Two equal plates link the top of a lift cylinder to a crosstube in the scissor frame. With the tube's axis as datum, the cylinder's pin, 25 mm in diameter, lies 55 mm along the arm and 58 mm above it. The tube is 50 mm square with 8 mm corner radii, and the plates are slid onto it before welding. The cylinder's eye is 36 mm wide and swings between the plates. It pushes with up to 22.4 kN on the pair, in a direction that turns from 21 degrees above the arm and back over the tube, when folded, to nearly square to the arm. The yearly need is 600 plates.

Since the push turns through more than 60 degrees, the plate can't be slimmed for one direction. It is a round eye and a round collar joined by tangent flanks, with no notch in the outline.

Each plate takes 11.2 kN. At 10 mm thick, the pin's bearing stress is 11,200 / (25 × 10) = 45 MPa. The eye's 28 mm radius leaves 15.5 mm round the hole.

The pin is 80 mm from the tube's axis. When the push is square to that line, the web bends at the collar's edge with 11.2 kN × 36 mm = 403 N m. It is 72 mm wide there and sees 47 MPa.

A square hole, 1 mm over the tube's size, keys the plate roughly against turning and lets it be welded all round. The 88 mm collar keeps 11 mm beyond the hole's corners.

A closer hole would key the plate better, but cold-formed tube of this size may be 0.5 mm over its 50 mm. A 50.2 mm hole would then be 0.3 mm too small to slide on, while 51 mm leaves 0.5 mm of play. As the plate can turn a little in that play, the welding jig sets its angle.

All of it is one flat outline, so it is laser cut from S355. Only the pin's hole needs more, as a laser doesn't hold a close fit for a 25 mm pin through 10 mm plate. It is cut at 24 mm, then drilled and reamed to 25 H9 through both plates once they are welded on. The model has this hole at the 24 mm for cutting, since a hole cut at 25 mm would leave nothing to ream.

The model, in CadQuery:

```python
"""Head lug."""

import math
import cadquery as cq

LUG_TUBE = (50, 50, 5, 8)
HEAD_EYE = (55, 58)
LUG_T = 10
LUG_R = 28
LUG_COLLAR = 88
RAM_PIN_D = 25
REAM = 1  # the pin's hole is cut that much smaller, and reamed to 25 H9 after welding
TUBE_PLAY = 1  # cold-formed tube may be 0.5 over its size


def ram_lug(eye):
    """Threaded on the lug tube, whose middle is the origin; a web joins collar and eye."""
    reach, angle = math.hypot(*eye), math.degrees(math.atan2(eye[1], eye[0]))
    collar = LUG_COLLAR / 2
    lean = math.asin((collar - LUG_R) / reach)
    flank = [(collar * math.sin(lean), collar * math.cos(lean)), (reach + LUG_R * math.sin(lean), LUG_R * math.cos(lean))]
    (x0, y0), (x1, y1) = flank

    tube = (
        cq.Workplane("XY")
        .box(LUG_TUBE[0] + TUBE_PLAY, LUG_TUBE[1] + TUBE_PLAY, 2 * LUG_T)
        .edges("|Z")
        .fillet(LUG_TUBE[3])
    )
    return (
        cq.Workplane("XY")
        .transformed(rotate=(0, 0, angle))
        .moveTo(x0, y0)
        .lineTo(x1, y1)
        .threePointArc((reach + LUG_R, 0), (x1, -y1))
        .lineTo(x0, -y0)
        .threePointArc((-collar, 0), (x0, y0))
        .close()
        .extrude(LUG_T / 2, both=True)
        .cut(tube)
        .copyWorkplane(cq.Workplane("XY", origin=(0, 0, LUG_T / 2)))
        .pushPoints([eye])
        .hole(RAM_PIN_D - REAM)
    )


result = ram_lug(HEAD_EYE)
```
